Between the two wheels of a tracked pool robot, inside the track's loop, the side is open to gravel and fingers. Cover it. Datum: midway between the axles, at axle height, 28 outside the chassis wall; u along, v up, w outward.

- Wheels: axes at u = ±146, teeth to a radius of 62.
- Track: its inner teeth run at v = ±59.6.
- Four sockets on the chassis at u = ±45, v = ±32: bore 12.3, mouth at w = -4, step at w = -14.
- Two bars at u = ±40: underside v = 57.5, 3.5 high, inner face w = -19.5, opening 14.6 wide.
- Two nibs under the belly at u = ±70: 6 x 6, from v = -54 to -57.5, catching face w = -37.
- Load: the robot lying on its side on uneven ground, 80 N.
- Removed by the owner to change a track.
- The same part fits left and right.
- Sun and pool water; 60,000 a year.

The track leaves a slot 119 mm high, so the cover is 115 mm high and keeps 2 mm from the teeth. Its ends are hollowed to a 63 mm radius round the wheels, about 1 mm outside their teeth, which leaves little room for gravel.

It is an ASA moulding with a 2.4 mm wall, crowned to 29.5 mm. Four hollow posts reach down to the sockets' steps and carry a side load straight into the chassis, 20 N each if it acts in the middle, and the clips then carry none of it. A stone under the crown's end, at u = 74, bears 29 mm beyond the posts: 80 N there lifts the far end, whose tongue catches squarely and sooner than the sloped clip, and holds it with 80 x 29 / 115 = 20 N.

The track must come off at home, so there are no screws. Two clips with 1.2 mm barbs catch behind the upper bars. Two tongues below have windows that snap over the nibs; they thin to 1 mm at the tip, so that they ride over them. All features are symmetric about u = 0, and turning the cover end for end suits the other side.

The owner also has to take it off. The tongues can be pulled down from under the belly, but the upper barbs lie behind their bars under the track, out of a hand's reach, and with square backs no pull would free them. So their backs slope at 45°: a clip presses on its bar with about 10 N as it yields, and with a friction of 0.3 lets go at 10 x 1.3 / 0.7 = 19 N. The smooth crown gives no grip, so the bevel at each end has a slot 7 x 4.5 mm at v = 0, in which a screwdriver laid over the hub cap prises the cover out, one end at a time, while that end's tongue is held down. A slot only 3 mm high would take the blade too, but would need a slide in the mould; at 4.5 mm its upper edge lies clear of its lower one, and the mould's two halves form it. The slot keeps fingers out, but lets in gravel of up to 4.5 mm, which has to be rinsed out when the cover is off.

CAD program (CadQuery, mm):

```python
"""Side cover."""

import math
import cadquery as cq

SIDES = (-1, 1)  # left, right
DRAFT = 0.7  # degrees, on hidden moulded walls
SLOPE = math.tan(math.radians(DRAFT))
WHEELBASE = 292
AXLE_Y = WHEELBASE / 2
COVER_X, COVER_H, COVER_DEPTH, COVER_CROWN, COVER_WALL = 170, 57.5, 23.5, 6, 2.4
COVER_END, COVER_ARC, COVER_BEVEL = 113, 63, 9
COVER_POSTS = [(u, v) for u in (-45, 45) for v in (-32, 32)]
POST_D = 12
POST_X = 156
CLIP_Y, LOW_CLIP_Y, CLIP_W, CLIP_BARB = 40, 70, 14, 1.2
STAPLE_X = 150.5
NIB_X, NIB = 133, (6, 6)  # under the belly: its catching face, length and width
PRY_SLOT, PRY_AT = (7, 4.5), (78, 24.25)  # in the bevel at each end: width and height, and its middle along u and w


def turned(points):
    """Half a section about z, revolved."""
    return cq.Workplane("XZ").polyline(points).close().revolve(360, (0, 0, 0), (0, 1, 0))


def pin(d, start, end, angle=DRAFT):
    """A round boss or core pin along z that narrows from start to end."""
    tip = d / 2 - abs(end - start) * math.tan(math.radians(angle))
    return turned([(0, start), (d / 2, start), (tip, end), (0, end)])


def cover_skin(w):
    """The side cover's outside, or what lies w inside it."""
    top, edge = COVER_DEPTH + COVER_CROWN - w, COVER_H - w
    foot, shoulder = edge + w * SLOPE, edge - COVER_DEPTH * SLOPE
    skin = (
        cq.Workplane("YZ", origin=(w - COVER_END, 0, 0))
        .moveTo(foot, -w)
        .lineTo(shoulder, COVER_DEPTH - w)
        .threePointArc((0, top), (-shoulder, COVER_DEPTH - w))
        .lineTo(-foot, -w)
        .close()
        .extrude(2 * (COVER_END - w))
    )
    r = COVER_ARC + w
    bevel = turned([(0, -5), (r - 0.3, -5), (r, top - 10 + w / 2), (r + 1.5 * COVER_BEVEL, top + 5 + w / 2), (0, top + 5 + w / 2)])
    bevel = bevel.translate((AXLE_Y, 0, 0))
    skin = skin.cut(bevel.rotate((0, 0, 0), (0, 0, 1), 180)).cut(bevel)
    if w == COVER_WALL:
        skin = skin.edges().filter(lambda e: e.BoundingBox().xlen > COVER_END and e.Center().z > 0).fillet(w / 2)
    return skin


def cover_eyes():
    """The windows in a side cover's tongues."""
    long, wide = NIB[0] + 1, NIB[1] + 0.6
    return (
        cq.Workplane("XZ", origin=(0, -COVER_H, 0))
        .pushPoints([(s * LOW_CLIP_Y, NIB_X - COVER_X - 0.15 + long / 2) for s in SIDES])
        .rect(wide, long)
        .extrude(-COVER_WALL)
    )


catch, tip = STAPLE_X - COVER_X - 0.2, NIB_X - COVER_X - 5
back, face = COVER_H - COVER_WALL + 0.05, COVER_H - 0.05

cover = cover_skin(0).cut(cover_skin(COVER_WALL))

post = pin(POST_D + 0.8, COVER_DEPTH + 2.9, POST_X - COVER_X)
core = pin(POST_D - 3.4, POST_X - COVER_X, COVER_DEPTH + 1.5)
for u, v in COVER_POSTS:
    cover = cover.union(post.translate((u, v, 0))).cut(core.translate((u, v, 0)))

# The barb's back slopes at 45 degrees, so that it lets go when the cover is prised out
upper = [(back, 1), (face, 1), (face, catch), (face + CLIP_BARB, catch - CLIP_BARB), (face + CLIP_BARB, catch - CLIP_BARB - 0.6), (face - 0.8, catch - 6), (back + 0.45, catch - 6)]
tongue = [(1, CLIP_W, face - back), (tip + 2, CLIP_W - 1.2, 1.85), (tip, CLIP_W - 1.4, 1)]  # z, width, thickness
for s in SIDES:  # two clips hook into staples on the side wall, and two tongues snap over nibs under the belly
    clip = cq.Workplane("YZ", origin=(s * CLIP_Y - CLIP_W / 2, 0, 0)).polyline(upper).close().extrude(CLIP_W)
    sections = [
        cq.Workplane("XY", origin=(s * LOW_CLIP_Y, thick / 2 - face, z)).rect(wide, thick).val()
        for z, wide, thick in tongue
    ]
    cover = cover.union(clip).union(cq.Workplane(obj=cq.Solid.makeLoft(sections, True)))

cover = cover.cut(cover_eyes())
for s in SIDES:  # for a screwdriver
    cover = cover.cut(cq.Workplane("XY").box(12, *PRY_SLOT).translate((s * PRY_AT[0], 0, PRY_AT[1])))

result = cover
```
